Please design the left front post of a 19 inch rack; it also serves at the right rear. Datum: foot, outer corner; x inward, y back, z up.

- Gear: 9U from z = 65, on a face at y = 11.8. Square 9.5 holes for cage nuts (2 mm sheet) centred at x = 65.45, at 6.35, 22.225 and 38.1 in each 44.45 unit. Nothing beyond x = 72.25.
- Beams, 24 wide and 62 high, lie inside the corner, centred at z = 38 and 472. M8 nuts: x = 15, 17.5 above and below centre; one sideways at y = 33.3. Washers, 15 across, start 51 back on the beams' outer faces.
- Brackets lap the front. Their shoulders, at x = 50.2, z = 61 to 63 and 469 to 471, locate the post.
- Outer side: a cable hook at y = 30, z = 255, turnable in 45° steps (4.4 pegs, 15 radius); a power strip button, 16 over 8.

Load 1,475 N down. Indoors. 4,000 a year.

The gear, both brackets and the beams all locate from this piece, so I fold it from one 2 mm DC01 sheet. A turret punch suits the 27 equal squares, and can press in the 0.2 deep lines between units.

From the outer corner run a 60 side with a 22 return lip, and a 50 face. A step then leads back to the rail. The step's outer face, at x = 50, meets the shoulders with 0.2 left for paint.

The rail stops at z = 64 and 466, and the step is cut back to 8.8 beyond, so that the brackets can pass. Over the beams the lip is gone and the side narrows to 42, which clears the washers by 9.

At the lowest bolt hole about 170 mm² remains: 1,475 / 170 = 8.7 MPa. Weight does not decide the thickness; the cage nuts do.

A ring of eight 5 holes round a ninth takes the hook. The keyhole is 18 over a 9 slot. Powder coat follows.

The model, in FreeCAD:

```python
"""Left post. Origin at the foot of the outer corner; the face runs along x, the side along y."""

import math

import FreeCAD as App
import Part
from FreeCAD import Vector

WIDTH = 600
HEIGHT = 577
T, R = 2, 2  # sheet, and its inside bend radius
BEND = R + T  # from an outer face to the start of the flat
RELIEF_PAST = 1
CASTOR_H, PLATE_T = 67, 3
BASE_Z = CASTOR_H + PLATE_T  # posts and base brackets stand on the castor plates
POST_X, POST_Y = WIDTH / 2 - T, 300  # outer corner of a post
M8_HOLE = 9
U, UNITS, U_HOLES = 44.45, 9, (6.35, 22.225, 38.1)
SQUARE, COLUMNS, OPENING, MOUNTING_DEPTH = 9.5, 465.1, 451.5, 576.4
U_START = 65  # above the post's foot
RAIL_ENDS = (U_START - 1, U_START + UNITS * U + 1)
RAIL_SETBACK = POST_Y - MOUNTING_DEPTH / 2
RAIL_EDGE, SQUARE_X = POST_X - OPENING / 2, POST_X - COLUMNS / 2
NICK_D = 4  # marks the middle hole of each U
TICK_L, TICK_W, TICK_DEEP = 16, 0.4, 0.2  # line between two Us, stamped in
TICK_X = SQUARE_X - 3
BEAM_H = 62
BEAM_Z = (38, 472)  # middles, above the post's foot
STEP, STEPS, BOLT_ROWS = 25.4, 10, 35
COLUMN_Y = [(i + 0.5) * STEP for i in range(STEPS)]  # from the rack's middle
SCREW_Y = COLUMN_Y[-1] + STEP
TAB_BOLT_X = 13
POST_L = HEIGHT - BEND - BASE_Z
POST_FACE, POST_SIDE, POST_LIP = 50, 60, 22
END_STEP, END_SIDE = RAIL_SETBACK - R - RELIEF_PAST, 42  # what is left of the step at the brackets, and of the side at the beams
LIP_ENDS = (BEAM_Z[0] + BEAM_H / 2 + 2, BEAM_Z[1] - BEAM_H / 2 - 2)
BOLT_X = T + TAB_BOLT_X
BOLT_Z = [z + s * BOLT_ROWS / 2 for z in BEAM_Z for s in (-1, 1)]
HOOK_Y, HOOK_Z = POST_SIDE / 2, sum(BEAM_Z) / 2
RING_R, RING_HOLES, RING_HOLE = 15, 8, 5
KEY_Z, KEY_D, KEY_SLOT, KEY_DROP = HOOK_Z + 51, 18, 9, 11

# corners of the folded sheet, on the outside and the inside of each bend
OUTER = [(0, POST_SIDE), (0, 0), (POST_FACE, 0), (POST_FACE - T, RAIL_SETBACK + T)]
INNER = [(T, POST_SIDE - T), (T, T), (POST_FACE - T, T), (POST_FACE, RAIL_SETBACK)]
POST_OUTLINE = [
    (POST_LIP, POST_SIDE), *OUTER[:3], INNER[3], (RAIL_EDGE, RAIL_SETBACK),
    (RAIL_EDGE, RAIL_SETBACK + T), OUTER[3], *reversed(INNER[:3]), (POST_LIP, POST_SIDE - T),
]


def upright_at(shape, points):
    """Picks the full-length edges that stand on the given points."""
    middles = [Vector(x, y, POST_L / 2) for x, y in points]
    return [e for e in shape.Edges if any((e.CenterOfMass - m).Length < 0.01 for m in middles)]


outline = Part.makePolygon([Vector(x, y, 0) for x, y in POST_OUTLINE + POST_OUTLINE[:1]])
post = Part.Face(outline).extrude(Vector(0, 0, POST_L))
post = post.makeFillet(BEND, upright_at(post, OUTER))
post = post.makeFillet(R, upright_at(post, INNER))

for x, y, ends in ((POST_FACE - T, END_STEP, RAIL_ENDS), (0, END_SIDE, LIP_ENDS)):  # room for brackets and beams
    for z in (ends[0] - POST_L, ends[1]):
        post = post.cut(Part.makeBox(RAIL_EDGE, POST_SIDE, POST_L, Vector(x, y, z)))

# face and rail
bolts = [
    Part.makeCylinder(M8_HOLE / 2, RAIL_SETBACK + T, Vector(BOLT_X, 0, z), Vector(0, 1, 0))
    for z in BOLT_Z
]
squares = [
    Part.makeBox(
        SQUARE, RAIL_SETBACK + T, SQUARE,
        Vector(SQUARE_X - SQUARE / 2, 0, U_START + u * U + z - SQUARE / 2),
    )
    for u in range(UNITS) for z in U_HOLES
]
nicks = [
    Part.makeCylinder(
        NICK_D / 2, RAIL_SETBACK + T,
        Vector(SQUARE_X - SQUARE / 2, 0, U_START + (u + 0.5) * U), Vector(0, 1, 0),
    )
    for u in range(UNITS)
]
ticks = [
    Part.makeBox(
        TICK_L, TICK_DEEP, TICK_W,
        Vector(TICK_X - TICK_L / 2, RAIL_SETBACK, U_START + u * U - TICK_W / 2),
    )
    for u in range(1, UNITS)
]
post = post.cut(bolts).cut(squares).cut(nicks).cut(ticks)

# side
screws = [
    Part.makeCylinder(M8_HOLE / 2, T, Vector(0, POST_Y - SCREW_Y, z), Vector(1, 0, 0))
    for z in BEAM_Z
]
hook = Part.makeCylinder(RING_HOLE / 2, T, Vector(0, HOOK_Y, HOOK_Z), Vector(1, 0, 0))
ring = []
for i in range(RING_HOLES):
    a = 2 * math.pi * i / RING_HOLES
    center = Vector(0, HOOK_Y + RING_R * math.cos(a), HOOK_Z + RING_R * math.sin(a))
    ring.append(Part.makeCylinder(RING_HOLE / 2, T, center, Vector(1, 0, 0)))
# keyhole for a power strip's button
key = Part.makeCylinder(KEY_D / 2, T, Vector(0, HOOK_Y, KEY_Z), Vector(1, 0, 0))
slot_r, slot_z = KEY_SLOT / 2, KEY_Z - KEY_DROP
left, right = Vector(0, HOOK_Y - slot_r, slot_z), Vector(0, HOOK_Y + slot_r, slot_z)
slot_end = Part.Arc(left, Vector(0, HOOK_Y, slot_z - slot_r), right).toShape()
slot_sides = Part.makePolygon([
    right, Vector(0, HOOK_Y + slot_r, KEY_Z), Vector(0, HOOK_Y - slot_r, KEY_Z), left,
])
key_slot = Part.Face(Part.Wire([slot_end, *slot_sides.Edges])).extrude(Vector(T, 0, 0))
post = post.cut(screws).cut(hook).cut(ring).cut(key).cut(key_slot)

result = post.removeSplitter()
Part.show(result)
```
